At the tip of a robotic index finger, a short link carries a loose cap in which both of the finger's lines end. It hangs on one M3 screw in the fork of the link below, whose slot is 7 mm wide and clears a radius of 6.1 mm, and it bends 70 degrees to the palm side from a stop at straight. Seen from that pin, the cap's seat lies 12 mm up, and the lines have to come out of it 3 mm before and 3 mm behind the pin's plane. At the pin the flexing line runs 3.5 mm in front with up to 92 N, the extending one 3 mm behind; both are 0.8 mm thick. The link below is 13 mm wide. One per hand, 20 hands a year.

With 12 mm from pin to seat there is room for one tongue and a flat top, and little else. The tongue is 6.5 mm wide, round at 5.8 mm on the palm side and square at the back; that corner stops the joint just past straight. It turns on the screw in a drilled 3.3 mm hole.

A 2.4 mm groove splits the tongue for the lines and leaves about 2 mm of wall on each side. In the groove a small cam stands round the pin. The extending line lies on its back, and its front keeps the flexing line at 3.5 mm.

The flexing line enters through a mouth of 3 mm radius, since it bends there under load. At the top both lines come out nearly straight, through 1.8 mm holes, under the cap.

The piece is printed in PLA on its back and tapers only slightly, to 12.5 mm, to keep a broad seat.

The model, in CadQuery:

```python
"""Index end link."""

from math import cos, radians, sin
import cadquery as cq

PLAY = 0.3
FULL = 2.5  # how full the ovals are: 2 is an ellipse
LINE_D = 0.8
RING_LINE_R = (6, 7)  # of extensor and flexor on the ring, the servo's pulley that works both lines
PIN_HOLE = 3.3
LINE_HOLE, LINE_MOUTH, GROOVE_W, GROOVE_ROOM = 1.8, (2.35, 0.8), 2.4, 1.7  # a hole's flared mouth, across and deep; room behind the extensor
LIP_R = 3
LIP_TURN = 50
LIP_DEPTH = LIP_R * sin(radians(LIP_TURN))
LIP_INSET = 0.5  # a flexor's passage lies so much nearer the pin than its arm, which leaves a wall before the rounded mouth
CAM_SHARE = 0.38  # a tongue's cam is so much of its radius long: the extensor then takes what the ring pays out
CAP_EYE_Y = 3


def oval_ray(a, b, angle):
    """Where the ray at that angle meets the oval, once the oval is scaled to a circle."""
    c, s = cos(radians(angle)), sin(radians(angle))
    reach = (abs(c) ** FULL + abs(s) ** FULL) ** (-1 / FULL)
    return a * c * reach, b * s * reach


def oval(a, b, z, y=0):
    points = [oval_ray(a, b, 90 + 15 * k) for k in range(24)]
    return cq.Workplane("XY", origin=(0, y, z)).spline(points, periodic=True, makeWire=True).val()


def link_section(z, width, front, back):
    return oval(width / 2, (front + back) / 2, z, (back - front) / 2)


top, back, w0, w1, r0 = 12, 6.8, 13, 12.5, 5.8
bulge = 0.8 / 3
flexor_arm = 3.5
arm = flexor_arm * RING_LINE_R[0] / RING_LINE_R[1]

side = (
    cq.Workplane("YZ")
    .moveTo(0, -r0)
    .lineTo(back, -r0)
    .lineTo(back, top)
    .lineTo(-r0 - 4, top)
    .lineTo(-r0 - 4, r0 + 4)
    .lineTo(-r0, r0)
    .lineTo(-r0, 0)
    .threePointArc((-r0 * cos(radians(45)), -r0 * sin(radians(45))), (0, -r0))
    .close()
    .extrude(w0, both=True)
)

middle = (top - r0) / 2
rows = [
    (-r0 - 1, w0 - bulge, r0 - 0.2),
    (middle, (w0 + w1) / 2 + bulge, r0 + bulge / 2 + 0.1),
    (top + 1, w1, r0 - 0.2),
]
body = cq.Solid.makeLoft([link_section(z, width, front, back + 0.4) for z, width, front in rows])
part = cq.Workplane(obj=body).intersect(side)

# the tongue
cheeks = (
    cq.Workplane("XY", origin=(0, 0, -r0 - 1))
    .pushPoints([(x * (w0 / 4 + 15) / 2, 0) for x in (-1, 1)])
    .rect(15 - w0 / 4, 30)
    .extrude(2 * r0 + 1 + PLAY)
)
part = part.cut(cheeks)

# the tongue's groove leaves a cam for the extensor, which points to the tongue's tip, and whose front holds the flexor at its arm
cam_d = 2 * arm - LINE_D
cam_length = r0 * CAM_SHARE
cam = (
    cq.Workplane("YZ")
    .center(0, -cam_length / 2)
    .slot2D(cam_length + cam_d, cam_d, 90)
    .extrude(GROOVE_W / 2, both=True)
)
cam_front = (
    cq.Workplane("YZ")
    .center(arm - flexor_arm, 0)
    .circle(cam_d / 2)
    .extrude(GROOVE_W / 2, both=True)
)
groove = (
    cq.Workplane("YZ")
    .center(arm + GROOVE_ROOM - 10, 0)
    .rect(20, 2 * (r0 + PLAY))
    .extrude(GROOVE_W / 2, both=True)
    .cut(cam)
    .cut(cam_front)
)
pin_hole = cq.Workplane("YZ").circle(PIN_HOLE / 2).extrude(w0 / 4, both=True)
part = part.cut(groove).cut(pin_hole)

# extensor's hole, flared at both ends; the line does its bending on the cams
start = cq.Vector(0, arm + (LINE_HOLE - LINE_D) / 2, r0 + PLAY / 2)
end = cq.Vector(0, CAP_EYE_Y, top + 0.1)
run = end - start
part = part.cut(cq.Workplane(obj=cq.Solid.makeCylinder(LINE_HOLE / 2, run.Length, start, run)))
for mouth, heading in ((start, run), (end, run * -1)):
    flare = cq.Solid.makeCone(LINE_MOUTH[0] / 2, (LINE_HOLE - 0.1) / 2, LINE_MOUTH[1], mouth, heading)
    part = part.cut(cq.Workplane(obj=flare))

# flexor's hole, with a rounded mouth at the joint: it curves toward the palm side, so that the line leaves it on a tangent at every angle of the joint
start = cq.Vector(0, -flexor_arm + (LINE_HOLE - LINE_D) / 2 + LIP_INSET, r0 + PLAY + LIP_DEPTH)
end = cq.Vector(0, -CAP_EYE_Y, top + 1)
length = (end - start).Length
run = (end - start).normalized()
bend_r = LIP_R + LINE_HOLE / 2
low = start + (run.cross(cq.Vector(1, 0, 0)) - cq.Vector(0, 1, 0)) * bend_r
passage = cq.Solid.makeCylinder(LINE_HOLE / 2, length, low, run)
elbow = (
    cq.Workplane(cq.Plane(origin=low, xDir=(-1, 0, 0), normal=run * -1))
    .circle(LINE_HOLE / 2)
    .revolve(LIP_TURN + 15, (0, -bend_r), (1, -bend_r))
)
part = part.cut(cq.Workplane(obj=passage)).cut(elbow)

result = part
```
